Design the gear that links pinion and main gear in the slew drive of a 40 t coil tong.

- Main gear: 52 teeth, module 6, 20°, 50 wide, axis 213 away.
- Pinion: 17 teeth, 48 wide, axis 108 away on the opposite side.
- Backlash is 0.5 in each mesh, half of it from each wheel.
- It turns on a pressed-in bronze bush, 45 outside and 45.5 long, in a window 46 high and 136 wide.
- Tooth force is 19.2 kN in normal running and 28.8 kN when the clutch slips. The drive runs both ways, at about 5.5 rpm.
- The teeth are greased by hand.
- Yearly need: 20.

The centre distances leave no choice of tooth number: 2 × 213 / 6 − 52 = 19, and 2 × 108 / 6 − 17 = 19 as well. The tips are then 126 across and clear the window by 5 a side.

I make it 42 wide. The bush then stands 1.75 out at each face and runs against the window, so the gear's own faces never rub. At 19.2 kN the tooth root sees about 19,200 / (42 × 6 × 0.314) = 243 N/mm², and 364 when the clutch slips. An idler's teeth bend both ways in every turn, so I take 42CrMo4, hobbed, hardened and ground.

Each tooth is 0.25 thinner than standard, its half of the backlash. From tooth root to bore 27 of steel remains, enough to press the bush into. The bore has 1 mm chamfers to lead it in.

The part in CadQuery (millimetres):

```python
"""Idler."""

from math import acos, atan2, cos, hypot, pi, radians, sin, tan
import cadquery as cq

SLEW_M = 6
IDLER_Z = 19
SLEW_BACKLASH = 0.25
IDLER_W = 42
IDLER_BUSH_OD = 45
LEAD = 1
HOB_CORNER = 0.2  # of the module


def spur(module, teeth, backlash):
    """The outline of a hobbed involute gear of 20 degrees, with a tooth on +x."""
    pitch_r, angle, step = module * teeth / 2, radians(20), 2 * pi / teeth
    base_r, tip_r, corner = pitch_r * cos(angle), pitch_r + module, HOB_CORNER * module
    depth = 1.25 * module - corner
    aside = pi * module / 4 + backlash / 2 - depth * tan(angle) - corner / cos(angle)

    def half_tooth(r):
        roll = acos(min(base_r / r, 1))
        return (pi * module - 2 * backlash) / (4 * pitch_r) + tan(angle) - angle - tan(roll) + roll

    def point(r, a):
        return r * cos(a), r * sin(a)

    def root(slope):
        """Radius and angle of the point that the hob's corner leaves at this slope."""
        x, y = pitch_r - depth - corner * cos(slope), depth * tan(slope) + corner * sin(slope)
        return hypot(x, y), step / 2 - atan2(y, x) + (depth * tan(slope) - aside) / pitch_r

    blend = [root(radians(slope)) for slope in (0, 15, 30, 42, 52, 60, 66, 70)]
    (root_r, foot), start_r = blend[0], blend[-1][0]
    flank = [blend[-1], *[(r, half_tooth(r)) for r in (start_r + (tip_r - start_r) * (k / 6) ** 1.5 for k in range(1, 7))]]

    wheel = cq.Workplane("XY").moveTo(*point(root_r, -foot))
    for a in (k * step for k in range(teeth)):
        for curve in (blend, flank):
            wheel = wheel.spline([point(r, a - turn) for r, turn in curve[1:]], includeCurrent=True)
        wheel = wheel.threePointArc(point(tip_r, a), point(tip_r, a + half_tooth(tip_r)))
        for curve in (flank, blend):
            wheel = wheel.spline([point(r, a + turn) for r, turn in curve[-2::-1]], includeCurrent=True)
        wheel = wheel.threePointArc(point(root_r, a + step / 2), point(root_r, a + step - foot))
    return wheel.close()


def gear_bore(bore, z0, z1):
    """What the bore and its chamfers take out of a gear blank."""
    r = bore / 2
    return (
        cq.Workplane("XZ")
        .polyline([(0, z0), (r + LEAD, z0), (r, z0 + LEAD), (r, z1 - LEAD), (r + LEAD, z1), (0, z1)])
        .close()
        .revolve(360, (0, 0), (0, 1))
    )


idler = (
    spur(SLEW_M, IDLER_Z, SLEW_BACKLASH)
    .extrude(IDLER_W / 2)
    .mirror("XY", union=True)
    .cut(gear_bore(IDLER_BUSH_OD, -IDLER_W / 2, IDLER_W / 2))
)

result = idler
```
